Design the end piece of a hand-driven cross slide that carries a labelling head. The datum is the slide screw's axis, at the face where the rods enter. Two 25 mm rods enter 17 mm deep, 40 mm above and below the axis. Each has an M8 thread in its end and, 9 mm in, a flat 12 mm from its centre on the side away from the head. The screw's 10 mm journal runs in a 10 x 26 x 8 mm bearing on the axis and ends 10 mm past the face.

The head's base plate is 12 mm thick and lies level, its underside 41 mm above the axis. It has three countersunk M8 holes, 51, 91 and 131 mm to the side and 15 mm from the face. Head and roll weigh 226 N, acting about 170 mm to the side and 135 mm from the face, on the rods' side. The rods must not turn in their seats. Quantity: 40 a year.

This arm has to keep the head level, so stiffness and true seats matter more than strength. I mill it from 30 mm 6061-T6 plate in one piece, with both rod seats and the bearing seat cut in one set-up so that the slide doesn't bind.

Round the rods it is a block 50 mm wide and 120 mm high. From there a bracket reaches 188 mm to the side. Its top is a level step at 41 mm for the base plate, and its underside slopes, from 36 mm deep at the tip to 101 mm at the root. There the bending stress is only 226·145/(30·101²/6) = 0.6 MPa. The weight also acts 150 mm from the middle of the arm's thickness and twists it by 226·150 = 33 900 N·mm. That adds a shear stress of 33 900/(0.27·101·30²) = 1.4 MPa at the root, still very little. From the root to the middle screw, 66 mm out, where the bracket is 75 mm deep, it turns by less than 33 900·66/(26 000·0.25·75·30³) = 0.0002 rad, or 0.03 mm at the weight.

The three M8 threads in the step are 16 mm deep. M8 screws through counterbores draw the rods into their seats, and an M8 set screw on each flat stops them from turning. Behind the bearing a 21 mm relief clears the journal, so only the outer ring bears.

The part in CadQuery (millimetres):

```python
"""Head arm. The cross slide's inner end; the reel plate lies on its step."""

import cadquery as cq

PITCH = {3: 0.5, 4: 0.7, 5: 0.8, 6: 1, 8: 1.25, 10: 1.5, 12: 1.75}
CLEAR = {3: 3.4, 4: 4.5, 5: 5.5, 6: 6.6, 8: 9, 10: 11, 12: 13.5}  # ISO 273, medium
COUNTERBORE = {4: 8, 5: 10, 6: 11, 8: 15}
LEAD = 0.5  # lead-in chamfer of bores and shaft ends
BEARING_GRIP = 0.01
BEARING = {6800: (10, 19, 5), 6000: (10, 26, 8), 6201: (12, 32, 10), 6002: (15, 32, 9), 2204: (20, 47, 18)}  # bore, outside, width; the 2204 is self-aligning
BEARING_RELIEF_D = 21  # behind a 6000, so that only its outer ring bears
CARRIAGE_H = 120
CROSS_Y, CROSS_Z, CROSS_ROD_D, CROSS_ROD_Z, CROSS_SEAT = -97, 550, 25, 40, 17
ROD_SCREW_IN = 9
CROSS_W = 50
END_T = 30
ARM_REACH, ARM_TIP_H = 188, 36
HEAD_AT = (380, -343, 615)
PLATE_T = 12
ARM_SCREWS_Y = (115, 155, 195)
SIDES = (-1, 1)


def tapped(body, points, m, depth):
    """Blind threads, with the tap drill's run-out under them."""
    body = body.pushPoints(points).hole(m, depth)
    return body.pushPoints(points).hole(round(m - PITCH[m], 1), depth + 3 * PITCH[m])


def counterbored(body, points, m, depth=None):
    return body.pushPoints(points).cboreHole(CLEAR[m], COUNTERBORE[m], m + 0.5, depth)


def seat(body, points, d, depth=None):
    """Fitting bores with their lead-in."""
    return body.pushPoints(points).cskHole(d, d + 2 * LEAD, 90, depth)


def bearing_seat(body, points, number):
    _, outside, width = BEARING[number]
    return seat(body, points, outside - BEARING_GRIP, width)


def cross_seats(body, rear):
    """Seats for the cross rods and the spindle's bearing, open toward -x. rear: the side, in y, of the rods' set screws."""
    body = body.copyWorkplane(cq.Workplane("ZY"))
    body = bearing_seat(body, [(0, 0)], 6000)
    body = body.pushPoints([(0, 0)]).hole(BEARING_RELIEF_D)
    body = seat(body, [(s * CROSS_ROD_Z, 0) for s in SIDES], CROSS_ROD_D, CROSS_SEAT)

    body = body.copyWorkplane(cq.Workplane("YZ", origin=(END_T, 0, 0)))
    body = counterbored(body, [(0, s * CROSS_ROD_Z) for s in SIDES], 8)

    rear_face = cq.Plane(origin=(ROD_SCREW_IN, rear * CROSS_W / 2, 0), xDir=(0, 0, 1), normal=(0, rear, 0))
    return (
        body.copyWorkplane(cq.Workplane(rear_face))
        .pushPoints([(s * CROSS_ROD_Z, 0) for s in SIDES])
        .hole(8, CROSS_W / 2)  # M8
    )


side, top, step = CROSS_W / 2, CARRIAGE_H / 2, HEAD_AT[2] - 2 * PLATE_T - CROSS_Z
arm = (
    cq.Workplane("YZ")
    .polyline([(side, -top), (side, top), (-side, top), (-side, step), (-ARM_REACH, step), (-ARM_REACH, step - ARM_TIP_H), (-side, -top)])
    .close()
    .extrude(END_T)
    .edges("|X")
    .fillet(6.5)
)
arm = cross_seats(arm, 1)
arm = arm.copyWorkplane(cq.Workplane("XY", origin=(0, 0, step)))
arm = tapped(arm, [(END_T / 2, HEAD_AT[1] + y - CROSS_Y) for y in ARM_SCREWS_Y], 8, 16)

result = arm
```
